Under a robot vacuum, a rubber lip wipes the floor behind the suction slot. This part holds the lip's flange against the chassis and steers dirt toward the slot.

Datum: robot centre, floor at z 0, y to the rear. The chassis underside is flat at z 9. The slot spans x ±31, y -24.5 to -12.5. The chassis has pilot holes of 1.75 for 2.2 mm screws (head 4.2 x 1.8) at (0, -5.6) and (±46, -15). The lip's flange is 1 thick, with 4.3 holes at the same places. Its hanging blade starts at y -0.6 for x within ±35, then runs forward to y -12 at x ±52. The blade must stay free to bend.

Stay at least 4.5 above the floor, since the robot crosses 3 mm strips. If something jams, the tyres can push with about 14 N. Grit and damp. Yearly need: 100,000.

Clamping soft rubber with screws invites overtightening. So a 4.2 mm spacer stands 1 mm proud at each screw, passes through the lip's 4.3 hole and meets the chassis. The squeeze is then set by the part, not by the screwdriver. With spacers alone it would be nil: flange and spacer are both 1 mm, and a flange moulded 0.1 mm thin would lie loose. So a ring round each spacer, 7 mm across, 0.5 wide and 0.3 high, bites into the flange, and still goes 0.2 mm deep into a thin one.

The frame is a band 2.8 thick, from z 8 down to 5.2, which clears a 3 mm strip by 2.2. Its front edge lies on the slot's rear edge at y -12.5. Its ends run forward to y -27 at x ±52, like a funnel. The rear edge stops 0.8 mm short of the blade in the middle and 1 mm at the ends. Near x ±39 it just meets the blade's root, so the bending there is to be tested.

Screw heads sink into recesses 1.8 deep, so they lie level with the underside. A jam of 14 N at one end of the band falls almost wholly on that end's screw. On 2.2 x 2 mm of ABS that is 3.2 MPa, against a strength of about 40.

ABS is stiff enough for this, and injection moulding forms band, spacers, rings and recesses in one shot. The band has 2° of draft; the spacers, rings, recesses and screw holes are straight, which will do at 2 mm deep or less.

The model, in FreeCAD:

```python
"""Scraper frame."""

import math

import FreeCAD as App
import Part
from FreeCAD import Vector

BASE_Z = 9.0
SLOT_Y1 = -12.5
SCRAPER_X, SCRAPER_KNEE = 52.0, 35.5
SCRAPER_SCREWS = [(-46, -15), (0, -5.6), (46, -15)]
SCRAPER_Z, LIP_T, SCRAPER_SEAT_Z = 5.2, 1.0, 7.0


def plan(corners, z, inset=0):
    """A counterclockwise polygon at height z, moved inwards by inset; a corner with a third number is rounded to that radius."""
    points = [Vector(corner[0], corner[1], z) for corner in corners]
    runs = []
    for i, corner in enumerate(corners):
        point = points[i]
        before = (point - points[i - 1]).normalize()
        after = (points[(i + 1) % len(points)] - point).normalize()
        normals = Vector(-before.y - after.y, before.x + after.x, 0)
        tip = point + normals * (inset / (1 + before.dot(after)))
        if len(corner) == 3:
            convex = before.cross(after).z > 0
            r = corner[2] - inset if convex else corner[2] + inset
            half = before.getAngle(after) / 2
            reach = r * math.tan(half)
            inward = (after - before).normalize()
            middle = tip + inward * (r / math.cos(half) - r)
            runs.append((tip - before * reach, middle, tip + after * reach))
        else:
            runs.append((tip,))

    edges = []
    for i, run in enumerate(runs):
        if len(run) == 3:
            edges.append(Part.Arc(*run).toShape())
        edges.append(Part.LineSegment(run[-1], runs[(i + 1) % len(runs)][0]).toShape())
    return Part.Wire(edges)


def discs(d, spots, start, end):
    return [Part.makeCylinder(d / 2, end - start, Vector(x, y, start)) for x, y in spots]


def scraper_band(middle, end):
    """A band that follows the scraper: (front, rear) y in the middle and at its ends."""
    return [(-SCRAPER_X, end[0]), (-SCRAPER_KNEE, middle[0], 4), (SCRAPER_KNEE, middle[0], 4), (SCRAPER_X, end[0]),
            (SCRAPER_X, end[1]), (SCRAPER_KNEE + 1.5, middle[1], 8), (-SCRAPER_KNEE - 1.5, middle[1], 8), (-SCRAPER_X, end[1])]


band = scraper_band((SLOT_Y1, -1.4), (-27, -13))
top = BASE_Z - LIP_T
inset = (top - SCRAPER_Z) * math.tan(math.radians(2))
frame = Part.makeLoft([plan(band, SCRAPER_Z, inset), plan(band, top)], True, True)

spacers = discs(4.2, SCRAPER_SCREWS, BASE_Z - LIP_T - 0.5, BASE_Z)  # spacers that limit the squeeze on the lip
rings = [outer.cut(inner) for outer, inner in zip(
    discs(7, SCRAPER_SCREWS, BASE_Z - LIP_T - 0.5, BASE_Z - LIP_T + 0.3),
    discs(6, SCRAPER_SCREWS, BASE_Z - LIP_T - 0.5, BASE_Z - LIP_T + 0.3))]  # rings that bite into the lip's flange
frame = frame.multiFuse(spacers + rings).removeSplitter()

for hole in discs(4.6, SCRAPER_SCREWS, SCRAPER_Z - 1, SCRAPER_SEAT_Z):
    frame = frame.cut(hole)
for hole in discs(2.4, SCRAPER_SCREWS, SCRAPER_Z, BASE_Z + 1):
    frame = frame.cut(hole)

result = frame.removeSplitter()
Part.show(result)
```
